- Closes the cell bay under a toy's remote. Toy safety rules apply: it opens only with a tool, and the screws stay with the door.
- Datum: the remote's underside, on its centre line, midway between the two cells; depth counts inward.
- Recess: 53.8 × 45.3 mm at its ledge, centred at x 0.45, with corners of about 3 mm; ledge at 1.4 mm depth.
- Round pockets for the screws, 7.7 mm wide and 3.4 mm deep, at (1, ±17).
- The two AAA cells above come down to 1.75 mm depth and must not rattle out of their seats.
- Bought screws: head 4.4 mm wide and 1.9 mm high, waist 1.7 mm, thread 2.3 mm.
- Nothing may stand out from the underside.
- Drops from 1 m; 100,000 a year.

The depth is given almost entirely by the neighbours. A plate 1.3 mm thick lies on the ledge, 0.1 mm below the surface, and leaves 0.35 mm to the cells, so they can't leave their seats.

A plate that thin can't hide a 1.9 mm screw head. Two round bosses, 7.4 mm across, therefore reach down into the pockets. Each has a 5 mm well 2 mm deep for the head and a 1.3 mm floor under it. The hole in that floor is 1.9 mm: the 2.3 mm thread is driven through it once, and then the 1.7 mm waist turns freely while the thread can't fall back out. That makes the screws captive without clips or washers.

The plate is 53.5 by 45 mm, so it drops in with 0.15 mm all round. ABS matches the shell in colour and toughness. The mould parts at the inner face, so the visible edge has no line.

CAD program (build123d, mm):

```python
"""Battery door."""

import math
from functools import cache
from build123d import *

DRAFT = math.tan(math.radians(1.5))


def spot(axis, at, level):
    a, b = at[:2]
    return Vector({"x": (level, a, b), "y": (a, level, b), "z": (a, b, level)}[axis])


def polar(r, angle, centre=(0, 0)):
    return (centre[0] + r * math.cos(math.radians(angle)), centre[1] + r * math.sin(math.radians(angle)))


def heading(a, b):
    return math.degrees(math.atan2(b[1] - a[1], b[0] - a[0]))


def oblong(a0, a1, b0, b1, r=0):
    return [(a0, b0, r), (a1, b0, r), (a1, b1, r), (a0, b1, r)]


def beside(path, by):
    """An open path moved to its right."""
    ways = [heading(a, b) for a, b in zip(path, path[1:])]
    turns = [(a, (b - a + 180) % 360 - 180) for a, b in zip(ways[:1] + ways, ways + ways[-1:])]
    return [polar(by / math.cos(math.radians(t / 2)), a + t / 2 - 90, p) for p, (a, t) in zip(path, turns)]


def grown(outline, by):
    ring = [outline[-1], *outline, outline[0]]
    sense = math.copysign(1, sum(p[0] * q[1] - q[0] * p[1] for p, q in zip(ring, ring[1:-1])))
    out = []
    for a, p, b, q in zip(ring, outline, ring[2:], beside(ring, by * sense)[1:-1]):
        convex = sense * math.sin(math.radians(heading(p, b) - heading(a, p))) > 0
        out.append((*q, max(p[2] + (by if convex else -by), 0.2) if len(p) > 2 and p[2] else 0))
    return out


def contour(axis, outline, level):
    corners = []
    for a, p, b in zip([outline[-1], *outline], outline, [*outline[1:], outline[0]]):
        r, way = p[2] if len(p) > 2 else 0, heading(a, p)
        turn = (heading(p, b) - way + 180) % 360 - 180
        back, sag = r * math.tan(math.radians(abs(turn) / 2)), r / math.cos(math.radians(turn / 2)) - r
        arc = [polar(-back, way, p), polar(sag, way + turn / 2 + math.copysign(90, turn), p), polar(back, way + turn, p)] if r else [p]
        corners.append([spot(axis, q, level) for q in arc])
    edges = []
    for corner, following in zip(corners, corners[1:] + corners[:1]):
        if len(corner) == 3:
            edges.append(Edge.make_three_point_arc(*corner))
        if (following[0] - corner[-1]).length > 1e-6:
            edges.append(Edge.make_line(corner[-1], following[0]))
    return Wire(edges)


def stack(axis, outline, levels):
    """A solid through the outline at each (level, how much larger)."""
    return Solid.make_loft([contour(axis, grown(outline, by), level) for level, by in levels], ruled=True)


def prism(axis, outline, start, end, draft=0):
    """The outline extruded along the axis; it grows toward the end by draft."""
    if draft:
        return stack(axis, outline, [(start, 0), (end, draft * abs(end - start))])
    return Solid.extrude(Face(contour(axis, outline, start)), spot(axis, (0, 0), end - start))


def turned(axis, at, steps):
    """A solid of revolution through each (level, diameter)."""
    points = [(0, steps[0][0]), *((d / 2, level) for level, d in steps), (0, steps[-1][0])]
    face = Face(Wire.make_polygon([spot(axis, polar(r, 37, at), level) for r, level in points]))
    return Solid.revolve(face, 360, Axis(spot(axis, at, 0), spot(axis, (0, 0), 1)))


def post(axis, at, start, end, d, draft=0):
    return turned(axis, at, [(start, d), (end, d + 2 * draft * abs(end - start))])


def join(*solids):
    add(list(solids))


def cut(*solids):
    add(list(solids), mode=Mode.SUBTRACT)


BAY_X = (-24.3, 25.2)
DOOR_THICK = 1.3
DOOR_SCREWS = [(1, 17), (1, -17)]
DOOR = oblong(BAY_X[0] - 2, BAY_X[1] + 2, -22.5, 22.5, 3)
DOOR_SEAT = 2.1
DOOR_BOSS = 3.4
DOOR_HOLE = 1.9


@cache
def make_battery_door():
    with BuildPart() as door:
        join(prism("z", DOOR, DOOR_THICK + 0.1, 0.1, -DRAFT), *(post("z", at, 0.5, DOOR_BOSS, 7.4, -DRAFT) for at in DOOR_SCREWS))
        cut(*(turned("z", at, [(0, 5), (DOOR_SEAT, 4.9), (DOOR_SEAT, DOOR_HOLE), (4, DOOR_HOLE)]) for at in DOOR_SCREWS))
    return door.part


result = make_battery_door()
```
